On the shoulder of a small robot arm, a ring of screws holds the main drive to a cast cheek. They need a cover that continues the casting's shape. The arm is hired out, so covers get knocked and are replaced on site.

Measure from the shoulder axis, on the cheek's flat outer face.

- Twelve M6 screw heads on a 64 mm circle stand 6 mm proud.
- Four M3 threads: 38 mm above the axis and 38 mm to each side; 65 mm below and 48 mm to each side.
- The face ends in a half round of about 66 mm radius above the axis, and at a ledge 78 mm below it.
- The casting's curved surface, carried on, lies 11 mm above the face at the axis and about 16 mm at the ledge.
- One hand tool; no loose screws standing out.
- 1,500 a year.

A curved shell at this volume is a moulding, and PC-ABS takes knocks. The outside follows the casting's surface; the wall is 2.5 mm, and a little over 3 mm where the sides curve down to the cheek. At the axis that leaves 11 − 2.5 = 8.5 mm inside, so the 6 mm screw heads clear by 2.5 mm.

Each M3 screw stands in a well 6.4 mm wide at its floor, and its head lies below the surface. The floor under the head is 2.5 mm thick and rests directly on the cheek, so tightening does not bend the shell. The holes are 3.6 mm, to allow for scatter in shrinkage.

Everything opens along one direction: the skin leans by 25° or more, the foot by 1°, and wells and bosses by about half a degree. Inside corners have 1.5 mm radii and the bosses' roots 1 mm. The foot stops 1 mm above the ledge.

The model, in FreeCAD:

```python
"""Swing gear cover, on the robot's right.

The origin is the robot's, with x forward and z up: the shoulder axis runs along y at x = 0, z = 399.
The cheek's outer face is y = -104, and the cover stands out from it toward -y.
"""

import math
import FreeCAD as App
import Part
from FreeCAD import Vector

DRAFT = 1.5  # degrees, on die-formed faces
COVER_WALL, COVER_FLOOR = 2.5, 2.5
COVER_POCKET, COVER_BOSS, BOSS_DRAFT = 6.4, 10.4, 0.6  # round the sunk M3 screws of the covers
COVER_HOLE = 3.6  # ISO 273 coarse for M3, since the long covers' shrinkage scatters
BOSS_CLEAR, BOSS_TAIL = 1.8, (10, 8)  # a boss with less room beside it tapers into the wall, toward a circle this far off and this wide
COVER_BLEND = 1.5
BOSS_BLEND = 1
SWING_ROWS = [(181, -104, 0, 106, -107, 105, 2), (215, -107, 0, 105, -122, 119, 2), (248, -102, 0, 89, -133, 131, (2.4, 2.1, 2.4, 2.1)), (285, -79, 0, 75, -128, 124, (2.8, 2.6, 2.8, 2.6)),
              (325, -73, 0, 73, -119, 111, 4), (362, -74, 0, 74, -115, 103, (6, 6, 7, 7)), (385, -74, 0, 74, -115, 101, (7, 7, 8, 8)), (399, -74, 0, 74, -115, 101, (7, 7, 8, 8))]
SWING_WALL = -104  # where the right cover lies
OUTWARD = Vector(0, -1, 0)


def spline(points, start, end):
    """The smooth cubic through points at parameters 0, 1, 2 and so on, with the given derivatives at its ends."""
    count = len(points)
    poles = [points[0], points[0] + start * (1 / 3), *points[1:-1], points[-1] - end * (1 / 3), points[-1]]
    for _ in range(50):
        for i in range(2, count):
            before = 1 / 4 if i == 2 else 1 / 6
            after = 1 / 4 if i == count - 1 else 1 / 6
            poles[i] = (points[i - 1] - poles[i - 1] * before - poles[i + 1] * after) * (1 / (1 - before - after))
    curve = Part.BSplineCurve()
    curve.buildFromPolesMultsKnots(poles, [4] + [1] * (count - 2) + [4], [float(k) for k in range(count)], False, 3)
    return curve.toShape()


def quarter(station, middle, reach, side, power):
    """A quarter of a skin's section, from the parting at y = 0 to the crown. It leans in from the parting by the draft."""
    lean = math.copysign(math.tan(math.radians(DRAFT)) * abs(side), reach)
    fine = []
    for k in range(201):
        out = math.cos(k * math.pi / 400) ** (2 / power) if k < 200 else 0
        rise = math.sin(k * math.pi / 400) ** (2 / power)
        fine.append(Vector(middle + (reach - lean * rise) * out, side * rise, station))
    run = [0]
    for a, b in zip(fine, fine[1:]):
        run.append(run[-1] + (b - a).Length)
    points, i = [fine[0]], 0
    for k in range(1, 9):
        s = run[-1] * k / 9
        while run[i + 1] <= s:
            i += 1
        points.append(fine[i] + (fine[i + 1] - fine[i]) * ((s - run[i]) / (run[i + 1] - run[i])))
    points.append(fine[-1])
    start, end = (way.normalize() * (run[-1] / 9) for way in (Vector(-lean, side, 0), Vector(-reach, 0, 0)))
    return spline(points, start, end)


def even(rows, count=16):
    """Rows at even steps, on curves that pass through the given ones and never overshoot them."""
    steps = [math.hypot(b[0] - a[0], max(abs(v - u) for u, v in zip(a[1:6], b[1:6]))) for a, b in zip(rows, rows[1:])]
    rates = [[(v - u) / h for u, v in zip(a, b)] for a, b, h in zip(rows, rows[1:], steps)]
    slopes = [rates[0], *([2 * p * q / (p + q) if p * q > 0 else 0 for p, q in zip(a, b)] for a, b in zip(rates, rates[1:])), rates[-1]]
    out = []
    for i in range(count - 1):
        s, k = i * sum(steps) / (count - 1), 0
        while s > steps[k]:
            s, k = s - steps[k], k + 1
        t, h = s / steps[k], steps[k]
        out.append([(1 + 2 * t) * (1 - t) ** 2 * a + t * (1 - t) ** 2 * h * p + t * t * (3 - 2 * t) * b + t * t * (t - 1) * h * q for a, b, p, q in zip(rows[k], rows[k + 1], slopes[k], slopes[k + 1])])
    return out + rows[-1:]


def skin(rows, wall=0):
    """A smooth body through rows, or with wall the room inside it. The last row is closed by half a turn about y."""
    full = []
    for k, row in enumerate(rows):
        a, b = rows[max(k - 1, 0)], rows[min(k + 1, len(rows) - 1)]
        less = [wall * math.hypot(1, (b[i] - a[i]) / (b[0] - a[0])) for i in range(6)]
        powers = row[6] if isinstance(row[6], tuple) else [row[6]] * 4
        full.append([row[0], row[1] + less[1], row[2], row[3] - less[3], row[4] + less[4], row[5] - less[5], *powers])
    sections = []
    for s, w0, middle, w1, y0, y1, *powers in even(full):
        ends = ((w1, y1), (w0, y1), (w1, y0), (w0, y0))
        sections.append([quarter(s, middle, w - middle, y, n) for (w, y), n in zip(ends, powers)])
    body = Part.makeLoft([Part.Wire([edges[k] for k in (0, 1, 3, 2)]) for edges in sections], True, False, False, 8)
    left, right = sections[-1][0], sections[-1][2]
    s, middle, y0, y1 = full[-1][0], full[-1][2], full[-1][4], full[-1][5]
    top, bottom = Vector(middle, y1, s), Vector(middle, y0, s)
    half = Part.Face(Part.Wire([left, Part.makeLine(top, bottom), right]))
    return body.fuse(half.revolve(top, OUTWARD, 180))


def creases(room):
    """The edges of a cover's room at which two faces meet at an angle, but for those of its open side."""
    edges = []
    for edge in room.Edges:
        if edge.CenterOfMass.y > SWING_WALL + 0.99:
            continue
        middle = edge.valueAt((edge.FirstParameter + edge.LastParameter) / 2)
        normals = [face.normalAt(*face.Surface.parameter(middle)) for face in room.ancestorsOfType(edge, Part.Face)]
        if normals[0].cross(normals[-1]).Length > math.sin(math.radians(20)):
            edges.append(edge)
    return edges


def boss_outline(center, way, more):
    """The outline round a boss and the tail that it runs on into, both with their radii enlarged."""
    tail = center + way * BOSS_TAIL[0]
    r, r_tail = COVER_BOSS / 2 + more, BOSS_TAIL[1] / 2 + more
    lean = (r - r_tail) / BOSS_TAIL[0]
    across = way.cross(Vector(0, 1, 0)) * math.sqrt(1 - lean ** 2)
    n0, n1 = way * lean + across, way * lean - across
    return Part.Wire([
        Part.Arc(center + n0 * r, center - way * r, center + n1 * r).toShape(),
        Part.makeLine(center + n1 * r, tail + n1 * r_tail),
        Part.Arc(tail + n1 * r_tail, tail + way * r_tail, tail + n0 * r_tail).toShape(),
        Part.makeLine(tail + n0 * r_tail, center + n0 * r),
    ])


def make_boss(spot, wall):
    """A boss round a screw, widening outward. One that stands near the wall runs on into it."""
    height = 93
    more = height * math.tan(math.radians(BOSS_DRAFT))
    base = spot - OUTWARD * 3
    gap = Part.Vertex(spot).distToShape(wall)[1][0][1] - spot
    if gap.Length >= COVER_BOSS / 2 + BOSS_CLEAR:
        return Part.makeCone(COVER_BOSS / 2, COVER_BOSS / 2 + more, height, base, OUTWARD)
    way = gap.normalize()
    return Part.makeLoft([boss_outline(base, way, 0), boss_outline(base + OUTWARD * height, way, more)], True, True)


GEAR_COVER_FOOT = 322
GEAR_COVER_SCREWS = [Vector(x, SWING_WALL, z) for x, z in [(-38, 437), (38, 437), (-48, 334), (48, 334)]]


def over(y0, y1, z):
    """A cover's stretch from y0 outward to y1, with a foot that rises by the draft."""
    points = [(y0, z), (y1, z + abs(y1 - y0) * math.tan(math.radians(1))), (y1, 500), (y0, 500), (y0, z)]
    return Part.Face(Part.makePolygon([Vector(-150, y, z) for y, z in points])).extrude(Vector(300, 0, 0))


def cap(wall):
    start = SWING_WALL + (1 if wall else 0)
    return skin(SWING_ROWS, wall).common(over(start, SWING_WALL - 80, GEAR_COVER_FOOT + wall)).removeSplitter()


# The room, with a boss round each screw and all inside corners blended
room = cap(COVER_WALL)
wall = Part.Compound(room.slice(Vector(0, 1, 0), SWING_WALL))
room = room.makeFillet(COVER_BLEND, creases(room))
for spot in GEAR_COVER_SCREWS:
    room = room.cut(make_boss(spot, wall))
room = room.removeSplitter()
room = room.makeFillet(BOSS_BLEND, creases(room))

# The pockets for the screws: they widen outward by half a degree
body = cap(0)
for spot in GEAR_COVER_SCREWS:
    body = body.cut(Part.makeCone(COVER_POCKET / 2, COVER_POCKET / 2 + 0.9, 90, spot + OUTWARD * COVER_FLOOR, OUTWARD))

cover = body.cut(room)
for spot in GEAR_COVER_SCREWS:
    cover = cover.cut(Part.makeCylinder(COVER_HOLE / 2, 5, spot - OUTWARD * 2, OUTWARD))

result = cover.removeSplitter()
Part.show(result)
```
